Two skids carry a folding drone on the ground. Each runs fore and aft under one leg.

- A two-part tee at the foot of the leg grips the skid's middle over about 40 mm. Its seat is 10 mm in diameter, and a 2.4 mm peg, 1.2 mm high, stands in from each side on one common axis.
- A foam sleeve with a 9 mm bore is stretched over each end and covers the last 57 mm.
- The folded drone goes into a case bay 220 mm long, and longer skids make it steadier.
- At worst the whole weight, 22 N, lands on one end of one skid.
- The skids lie in wet grass. Mass should be as low as possible, and 600 are needed a year.

I saw the skid from stock carbon tube, 10 mm outside to fit the tee, with a 1 mm wall. At 200 mm it uses most of the case bay and leaves 10 mm free at each end.

The worst landing puts 22 N on the very end, 80 mm from the tee. The moment is 1,760 N mm, and the tube's section modulus is 58 mm³, so stress is 30 MPa. Carbon takes that easily and does not rust in wet grass.

One 2.7 mm hole goes through both walls at mid-length. The tee's pegs enter it from each side, which centres the skid and stops it from sliding or turning. The hole lies inside the tee's grip, where the clamped halves support the tube. The ends stay plain, because the stretched foam holds itself.

CAD program (OpenSCAD, mm):

```openscad
// Skid tube.

$fn = 96;

M2_5 = 2.5;
M3 = 3;
CLEAR = [[M2_5, 2.7], [M3, 3.2]];
SKID_D = 10;
TUBE_WALL = 1;
FOLDED = 200;
SKID_HOLES = [[FOLDED / 2, 0]];
diameter = SKID_D;
length = FOLDED;
holes = SKID_HOLES;
hole_d = lookup(M2_5, CLEAR);
eps = 0.01;

difference() {
    cylinder(d = diameter, h = length);
    translate([0, 0, -eps])
        cylinder(d = diameter - 2 * TUBE_WALL, h = length + 2 * eps);
    for (hole = holes)
        translate([0, 0, hole[0]])
            rotate([0, 90, hole[1]])
                cylinder(d = hole_d, h = diameter + 2, center = true);
}
```
